Under a robot's work table sits its controller, in a case of its own, behind an opening 564 mm wide and 569 high in a 2 mm steel wall. The door for it should lie flush in that wall and let in cooling air through at least 250 cm², low down. When shut, it rests against a frame tube that runs behind its lowest 25 mm.

It hangs on two 50 mm square hinges, on the right as seen from the front. From the door's lower edge they are centred 110 and 455 mm up; their pins stand 1 mm outside its edge, and their M5 holes are 30 mm apart. On the other side a quarter-turn latch, 19 mm across with 16 mm flats, swings a 35 mm cam that must catch the wall by 8 mm. Coolant may drip down the front. Fitters open it now and then. The yearly need is 500.

A flush door in a 2 mm wall is simplest as a 2 mm sheet, laser cut from DC01 and powder coated. It measures 560 × 565 mm, which leaves 2 mm all round.

Only the top edge is folded, 20 mm inward, to stiffen it. A fold at the bottom would strike the tube that the door shuts against, and one on the latch side would stand in the cam's way.

Air enters through 40 upright slots of 8 × 100 mm, in two rows between 90 and 310 mm up. That is 40 × 7.86 = 314 cm², with whole strips of metal left between the slots. Plain slots don't keep coolant out, though: what runs down the front can creep round their edges and drip inside. The controller's designer is therefore asked for a case that is splash-proof, to IPX4 at least, with its own air inlets included. This door may only be used in front of such a case; with it, the slots can stay plain.

The latch hole has two flats, so the barrel can't turn with the wing. It sits 25 mm in from the edge: 35 mm of cam, less the 2 mm gap and 8 mm of catch. Cut edges that hands can touch are broken by 0.3 mm.

CAD program (CadQuery, mm):

```python
"""Door."""

import cadquery as cq

M5_CLEAR = 5.5
PANEL = 2
EDGE_BREAK = 0.3  # on the door's cut edges
DOOR = (560, 565)
DOOR_GAP = 2
DOOR_LIP = 20
HINGE_HOLES = 30
HINGES_UP = (110, 455)
LATCH = 19
LATCH_FLATS = 16
LATCH_CAM = 35
LATCH_LAP = 8
VENT, VENT_PITCH, VENTS, VENTS_UP = (8, 100), (20, 120), (20, 2), (200, 600)  # air enters 200 up the door; the 600 is for a side wall, where it leaves


def hinge_screws(side, at=(0, 0)):
    """Those of both hinges in the door (side 1) or beside it (side -1), counted from the middle of the door's lower edge."""
    line = at[0] - (DOOR[0] + DOOR_GAP) / 2
    return [(line + side * HINGE_HOLES / 2, at[1] + up + way * HINGE_HOLES / 2) for up in HINGES_UP for way in (-1, 1)]


LATCH_AT = (DOOR[0] / 2 + DOOR_GAP + LATCH_LAP - LATCH_CAM, sum(HINGES_UP) / 2)

(wide, high), t = DOOR, PANEL

vents = (
    cq.Workplane("YZ", origin=(0, 0, VENTS_UP[0]))
    .rarray(*VENT_PITCH, *VENTS)
    .slot2D(*VENT[::-1], 90)
    .extrude(t)
)
screws = cq.Workplane("YZ").pushPoints(hinge_screws(1)).circle(M5_CLEAR / 2).extrude(t)
latch = (
    cq.Workplane("YZ", origin=(0, *LATCH_AT))
    .placeSketch(cq.Sketch().circle(LATCH / 2 + 0.15).rect(2 * LATCH, LATCH_FLATS + 0.3, mode="i"))
    .extrude(t)
)

# Sheet folded along y
door = (
    cq.Workplane("XZ")
    .lineTo(0, high - 2 * t)
    .tangentArcPoint((2 * t, 2 * t))
    .lineTo(DOOR_LIP, high)
    .lineTo(DOOR_LIP, high - t)
    .lineTo(2 * t, high - t)
    .tangentArcPoint((-t, -t))
    .lineTo(t, 0)
    .close()
    .extrude(wide / 2, both=True)
    .cut(vents)
)

# The outline and the vents are broken on both sides, but not the bend lines or the edges across the sheet
door = (
    door.edges("(not |Y) or <Z or >X")
    .filter(lambda e: e.Length() > t + EDGE_BREAK)
    .chamfer(EDGE_BREAK)
)

# The holes that screws and the latch cover stay sharp
result = door.cut(screws).cut(latch)
```
